- Ties together the top of an instrument's column and two guide rods, and reaches forward to the door, where it holds a switch and the door's magnet.
- Datum: axis of the 8 mm rod, at the column's top face; x right, y to the rear.
- M4 threads in the column: (-61.5, 8), (-30.5, 8), (-10.5, 8.5). M4 in the 8 mm rod: (0, 0). M3 in a 6 mm rod: (-19.8, 2.5).
- Door switch: hangs level with the column's top, centred at (-4.5, -70.5), with two M3 screws 17 mm apart in x.
- Door magnet: 5 mm disc, its face at (-4.5, -77.7), centred 1.5 mm above the column's top. The face is turned 9°, its right side further back. It must attract without touching.
- Load on the 6 mm rod: 220 N down when a carriage runs onto its lower stop at full speed, 40 N up when it is driven against the upper one.
- Limits: a shield at x = -82, a cover at y = 12.3.
- Made 2,000 times a year.

The magnet decides the material. If the plate is steel, its own front edge can be the keeper, and no extra piece has to be fixed and adjusted. I cut it from 3 mm DC01 by laser. It stays flat, so there is no bending, and its half thickness puts the edge level with the magnet's centre.

The rear part covers the column and both rod ends. The overrun's 220 N enters at the 6 mm rod, 11 mm from the nearest column screw. That is 2.4 N m at most, on about 22 mm³ beside the rod's hole: 110 MPa, under DC01's 140. The rod and column holes have 0.3 mm of clearance.

From there an arm, 25.5 mm wide, runs forward to the door. Its width is that of the switch, which hangs under it on two threads tapped in the plate. The front edge is cut at the door's 9° and ends 0.42 mm behind the magnet. The door should then close on its own stop, so that the magnet doesn't take the knock. A gap of 0.12 mm would pull harder, but the clearance of the screw holes lets the plate sit 0.15 mm too far forward, where it would touch the magnet. Of the 0.42 mm, at worst 0.27 mm is left for the errors of the laser and the door. The price is that the magnet pulls less. Zinc plating follows.

CAD program (FreeCAD, mm):

```python
"""Top plate, in the instrument's coordinates: the brief's datum lies at (45, 115, 438)."""

import math
import FreeCAD as App
import Part
from FreeCAD import Vector

WALL = 2.5
DOOR_EDGE, DOOR_CORNER = (24.8, 30.3), (57.8, 35.5)
COLUMN_TOP = 438
COLUMN_BACK = 127
FLANGE_X = (54, 55.5)
POST_X = -29.5
POST_BOX = 15
ROD = (45, 115)
STAY = (25.2, 117.5)
TOP_T = 3
DRIVE_X = -1
NEMA17 = 31
RIBS_X = (DRIVE_X - NEMA17 / 2, DRIVE_X + NEMA17 / 2)
END_SCREWS = ((RIBS_X[0], 123), (RIBS_X[1], 123), (34.5, 123.5))
SHIELD_X = POST_X - POST_BOX / 2
SWITCH_PITCH = 17
SWITCH_L = 25.5
DOOR_SWITCH = (40.5, 44.5)
MAGNET_T = 2


def polar(r, angle):
    return r * math.cos(math.radians(angle)), r * math.sin(math.radians(angle))


def outline(*corners):
    """A face through corners (x, y); a third number rounds that corner."""
    points = [Vector(c[0], c[1], 0) for c in corners]
    bends = []
    for i, (c, p) in enumerate(zip(corners, points)):
        if len(c) == 2:
            bends.append([p])
            continue
        r = c[2]
        back = (points[i - 1] - p).normalize()
        ahead = (points[(i + 1) % len(points)] - p).normalize()
        half = back.getAngle(ahead) / 2
        start = p + back * (r / math.tan(half))
        middle = p + (back + ahead).normalize() * (r / math.sin(half) - r)
        end = p + ahead * (r / math.tan(half))
        bends.append([start, middle, end])
    edges = []
    for i, bend in enumerate(bends):
        edges.append(Part.LineSegment(bends[i - 1][-1], bend[0]).toShape())
        if len(bend) == 3:
            edges.append(Part.Arc(*bend).toShape())
    return Part.Face(Part.Wire(edges))


DOOR_SLANT = (DOOR_CORNER[1] - DOOR_EDGE[1]) / (DOOR_CORNER[0] - DOOR_EDGE[0])


def door_y(x):
    return DOOR_EDGE[1] + (x - DOOR_EDGE[0]) * DOOR_SLANT


def along(centre, pitch, angle):
    """Two places pitch apart on a line through centre."""
    dx, dy = polar(pitch / 2, angle)
    return [(centre[0] - dx, centre[1] - dy), (centre[0] + dx, centre[1] + dy)]


CATCH_Y = door_y(DOOR_SWITCH[0]) + WALL
KEEPER_Y = CATCH_Y + MAGNET_T + 0.45  # 0.42 square to the magnet's face; the screw holes' clearance can take 0.15 of it


def make_top_plate():
    x, half = DOOR_SWITCH[0], SWITCH_L / 2
    # the arm's end is the keeper of the door's magnet
    face = outline((SHIELD_X + 0.5, COLUMN_BACK, 1), (SHIELD_X + 0.5, 109, 2), (x - half, 109, 8), (x - half, KEEPER_Y - half * DOOR_SLANT, 1),
                   (x + half, KEEPER_Y + half * DOOR_SLANT, 1), (x + half, 103, 4), (FLANGE_X[1], 108, 2), (FLANGE_X[1], COLUMN_BACK, 1))
    face.translate(Vector(0, 0, COLUMN_TOP))
    plate = face.extrude(Vector(0, 0, TOP_T))
    holes = []
    for places, d in ((END_SCREWS, 4.3), ([ROD], 4.3), ([STAY], 3.3), (along(DOOR_SWITCH, SWITCH_PITCH, 0), 3)):
        for px, py in places:
            holes.append(Part.makeCylinder(d / 2, TOP_T, Vector(px, py, COLUMN_TOP)))
    return plate.cut(holes)


result = make_top_plate()
Part.show(result)
```
